The rolling forearm of a welding robot begins with this hollow link, which joins the roll drive to the forearm tube. Heights run along the axis from the rim of the drive's flange. That flange has an 86 mm recess, 3 mm deep, with eight M6 threads on a 66 mm circle. A fixed cable tube, 44.4 mm outside, reaches to 16 mm. A hardened ring, 90 mm bore and 100 mm outside, sits from 106 to 142 mm and runs in a bearing and a seal. At 278 mm the forearm tube bolts on, with a 92 mm spigot 4 mm long, eight M8 screws on a 126 mm circle and a 6 mm dowel at 63 mm radius. Cables pass through, and the M6 screws are driven from the front. The fixed seal housing ends at 138 mm and has a zero mark on its front; at the roll's zero, a mark on the link just ahead of it, in line with the dowel, meets it. Torque peaks at 210 N m, bending at 950 N m. 300 a year.

The part is light, hollow and wide only at one end. Turned from a 150 mm bar it would start at about 13 kg and finish near 2, so I cast it in A356 on one core and turn the spigot, ring seat and flange, and also the 45 mm bore and the floor under the screw heads, since a cored bore would not keep clear of the fixed tube. The outside between spigot and ring seat is turned too, as the ring slides over it with only 0.2 mm to spare all round.

The thinnest section is 89.6 mm outside and 80 mm inside. At 950 N m it sees 950,000/25,700 = 37 MPa, which cast aluminium carries. The ring's seat is 0.06 mm over size for a press fit, against a shoulder at 142 mm, and the ring gives bearing and seal the hard track that aluminium can't.

At the drive end the bore closes to 45 mm, 0.3 mm clear of the fixed tube all round. The floor this leaves takes the eight screws. Only the spigot's face bears on the drive; the rim outside it is relieved by 0.4 mm. The front flange is 14 mm thick and tapped through for M8, with a dowel hole to clock the forearm.

The part in build123d (millimetres):

```python
"""Forearm stub."""

import math
from dataclasses import dataclass
from functools import cache
from build123d import *

FIT, LEAD = 0.04, 0.5  # play of a spigot, lead-in chamfer
FIRM = 0.06
PITCH = {2.5: 0.45, 3: 0.5, 4: 0.7, 5: 0.8, 6: 1, 8: 1.25, 10: 1.5, 12: 1.75, 16: 2, 36: 1.5}
CLEARANCE = {2.5: 2.9, 3: 3.4, 4: 4.5, 5: 5.5, 6: 6.6, 8: 9, 10: 11, 12: 13.5, 16: 18}
CAP_HEAD = {2.5: (4.5, 2), 3: (5.5, 2.5), 4: (7, 3), 5: (8.5, 4), 6: (10, 5), 8: (13, 6), 10: (16, 8), 12: (18, 10), 16: (24, 14)}  # head, key
SPOT_FACE = {2.5: 5.5, 3: 6.5, 4: 8, 5: 10, 6: 11, 8: 15, 10: 18, 12: 20, 16: 33}
TAIL = 76
TUBE_D, TUBE_BORE, TUBE_SPIGOT, TUBE_JOINT, TUBE_FLANGE, TUBE_FLANGE_THICK = 100, 86, 92, 422, 150, 14
STUB_BORE = 80
TRACK = (90, 250, 286)
FOREARM_DOWEL = (6, 16)
TUBE_DOWEL = (0, 63)


def plane(origin, z, x=None):
    return Plane(origin, x_dir=x or ((0, 1, 0) if z[0] else (1, 0, 0)), z_dir=z)


def up(z, x=0, y=0):
    return plane((x, y, z), (0, 0, 1))


def down(z, x=0, y=0):
    return plane((x, y, z), (0, 0, -1))


def left(y, x=0, z=0):
    """A face that looks along +Y: points on it are (x, -z)."""
    return plane((x, y, z), (0, 1, 0))


def front(x, y=0, z=0):
    """A face that looks along +X: points on it are (y, z)."""
    return plane((x, y, z), (1, 0, 0))


def polar(r, angle):
    return (r * math.cos(math.radians(angle)), r * math.sin(math.radians(angle)))


def ring(count, pcd, start=0):
    return [polar(pcd / 2, start + 360 * k / count) for k in range(count)]


def contour(points):
    """A closed outline through points (x, y), or (x, y, radius) where the corner is rounded."""
    face = Face(Wire.make_polygon([(p[0], p[1], 0) for p in points]))
    for x, y, r in (p for p in points if len(p) == 3):
        face = face.fillet_2d(r, [min(face.vertices(), key=lambda v: math.hypot(v.X - x, v.Y - y))])
    return face


def prism(points, z0, z1, at=Plane.XY):
    return Solid.extrude(contour(points).moved(Location((0, 0, z0))), (0, 0, z1 - z0)).moved(at.location)


def spun(profile, at=Plane.XY):
    """A profile (radius, height) revolved about the normal of a face."""
    return Solid.revolve(contour(profile).moved(Plane.XZ.location), 360, Axis.Z).moved(at.location)


def chamfered(profile):
    """A turned profile: a third number breaks that corner by so much."""
    points = []
    for before, point, after in zip(profile[-1:] + profile[:-1], profile, profile[1:] + profile[:1]):
        if not any(point[2:]):
            points.append(point[:2])
            continue
        for other in (before, after):
            share = point[2] / math.dist(point[:2], other[:2])
            points.append((point[0] + (other[0] - point[0]) * share, point[1] + (other[1] - point[1]) * share))
    return points


def half_section(profile):
    return Plane.XZ * contour(chamfered(profile))


@dataclass(frozen=True)
class Holes:
    """Drilled holes: plain, flat (a spot face or counterbore), reamed, or tapped to a depth."""
    name: str
    at: Plane
    points: list
    d: float
    depth: float
    thread: float = 0
    through: bool = False
    flat: bool = False
    reamed: bool = False
    above: float = 0
    point: float = 140

    @property
    def drill(self):
        return round(self.d - PITCH[self.d] + 0.01, 1) if self.thread else self.d

    def solids(self):
        r, core = self.d / 2, self.drill / 2
        if self.through or self.flat:
            end = [(r, -self.depth), (0, -self.depth)]
        else:
            end = [(r, -self.thread), (core, -self.thread)] * bool(self.thread) + [(core, -self.depth),
                                                                                   (0, -self.depth - core / math.tan(math.radians(self.point / 2)))]
        hole = spun([(0, self.above), (r, self.above), *end])
        return [hole.moved(self.at.location * Pos(*point)) for point in self.points]

    def listed(self):
        """These threads, as a bought unit declares them."""
        return [{"male": False, "d": self.d, "pitch": PITCH[self.d], "from": tuple(self.at.from_local_coords((*point, 0))),
                 "to": tuple(self.at.from_local_coords((*point, -self.thread)))} for point in self.points]


def tapped(name, at, points, d, thread, through=False, above=0):
    return Holes(name, at, points, d, thread if through else thread + math.ceil(2 * PITCH[d]), thread, through, above=above)


def pin_holes(name, at, points, d, depth, through=False):
    return Holes(name, at, points, d, depth, through=through, reamed=True)


@dataclass(frozen=True)
class Screws:
    """A set of screws. at: the joint face, looking toward the heads; grip: what they clamp."""
    name: str
    d: int
    length: int
    at: Plane
    points: list
    grip: float
    standard: str = "ISO4762"

    def threads(self, at=None, through=0):
        """The tapped holes, blind or through a wall of that thickness."""
        depth = through or math.ceil(self.length - self.grip + 1.5 * PITCH[self.d])
        return tapped(self.name, at or self.at, self.points, self.d, depth, bool(through))

    def passes(self, at=None, sunk=0, beyond=0):
        """The clearance holes, with spot faces or counterbores where the heads are sunk."""
        seat = (at or self.at).offset(self.grip)
        holes = Holes(self.name, seat, self.points, CLEARANCE[self.d], self.grip + beyond, through=True)
        return [Holes(self.name, seat, self.points, SPOT_FACE[self.d], 0, flat=True, above=sunk)] * bool(sunk) + [holes]

    def fitted(self, frame):
        screw = make_screw(self.d, self.length, self.standard)
        return [frame * self.at.location * Pos(*point, self.grip) * screw for point in self.points]

    @property
    def copies(self):
        return each(self.name, len(self.points))


def each(name, count):
    return [f"{name}-{k + 1}" for k in range(count)]


def machine(cuts):
    """Takes the cuts from the piece that is being built."""
    for cut in cuts:
        add(cut.solids(), mode=Mode.SUBTRACT)


J4_FACE = TAIL + 68
J4_OUTPUT_SCREWS = Screws("J4 output screw", 6, 30, front(J4_FACE - 3), ring(8, 66, 22.5), 15)
TUBE_SCREWS = Screws("Tube screw", 8, 25, front(TUBE_JOINT), ring(8, 126, 22.5), TUBE_FLANGE_THICK)


def spigot(d, play=FIT):
    return (d - play) / 2


STUB_LONG = TUBE_JOINT - J4_FACE
TRACK_SEAT, TRACK_Z = (TRACK[0] + FIRM) / 2, [x - J4_FACE for x in TRACK[1:]]
STUB_RELIEF = 0.4  # only the spigot's face, under the screws, bears on the flange
STUB = [(22.5, -3, LEAD), (spigot(86), -3, LEAD), (spigot(86), STUB_RELIEF), (TRACK[0] / 2 - 0.2, STUB_RELIEF, LEAD), (TRACK[0] / 2 - 0.2, TRACK_Z[0] - 2),
        (TRACK_SEAT, TRACK_Z[0]), (TRACK_SEAT, TRACK_Z[1]), (TUBE_D / 2, TRACK_Z[1]), (TUBE_D / 2, STUB_LONG - TUBE_FLANGE_THICK),
        (TUBE_FLANGE / 2, STUB_LONG - TUBE_FLANGE_THICK, LEAD), (TUBE_FLANGE / 2, STUB_LONG, LEAD), (TUBE_SPIGOT / 2, STUB_LONG, LEAD),
        (TUBE_SPIGOT / 2, STUB_LONG - 5), (TUBE_BORE / 2, STUB_LONG - 5), (TUBE_BORE / 2, TRACK_Z[1] + 24), (STUB_BORE / 2, TRACK_Z[1] + 8),
        (STUB_BORE / 2, 12), (22.5, 12)]
STUB_CUTS = [Holes(J4_OUTPUT_SCREWS.name, down(-3), J4_OUTPUT_SCREWS.points, CLEARANCE[6], 15, through=True),
             TUBE_SCREWS.threads(up(STUB_LONG), TUBE_FLANGE_THICK),
             pin_holes("dowel", up(STUB_LONG), [TUBE_DOWEL], FOREARM_DOWEL[0], FOREARM_DOWEL[1] / 2 + 1),
             Holes("zero mark", left(TUBE_D / 2, 0, TRACK_Z[1] + 6), [(0, 0)], 4, 1, point=118)]


def hexagon(flats):
    return ring(6, flats / math.cos(math.radians(30)))


@cache
def make_screw(d, length, standard="ISO4762"):
    head, key = CAP_HEAD[d]
    shank = [(0, -length), (d / 2, -length, min(0.12 * d, 0.6)), (d / 2, 0)]
    with BuildPart() as screw:
        if standard == "ISO4017":
            revolve(half_section([*shank, (0, 0)]), Axis.Z)
            add(prism(hexagon(head), 0, 0.63 * d))
        else:
            crown, key = {"ISO4762": ([(head / 2, 0), (head / 2, d, d / 10), (0, d)], key), "ISO4026": ([(0, 0)], d / 2),
                          "ISO7380": ([(0.95 * d, 0), (0.95 * d, 0.08 * d), (0.86 * d, 0.22 * d), (0.39 * d, 0.55 * d), (0, 0.55 * d)],
                                      0.6 * d)}[standard]
            revolve(half_section([*shank, *crown]), Axis.Z)
            add(prism(hexagon(key), crown[-1][1] - (0.55 if standard == "ISO4762" else 0.36) * d, d + 1), mode=Mode.SUBTRACT)
    return screw.part


profile = STUB
cuts = STUB_CUTS

with BuildPart() as piece:
    revolve(half_section(profile), Axis.Z)
    machine(cuts)

result = piece.part
```
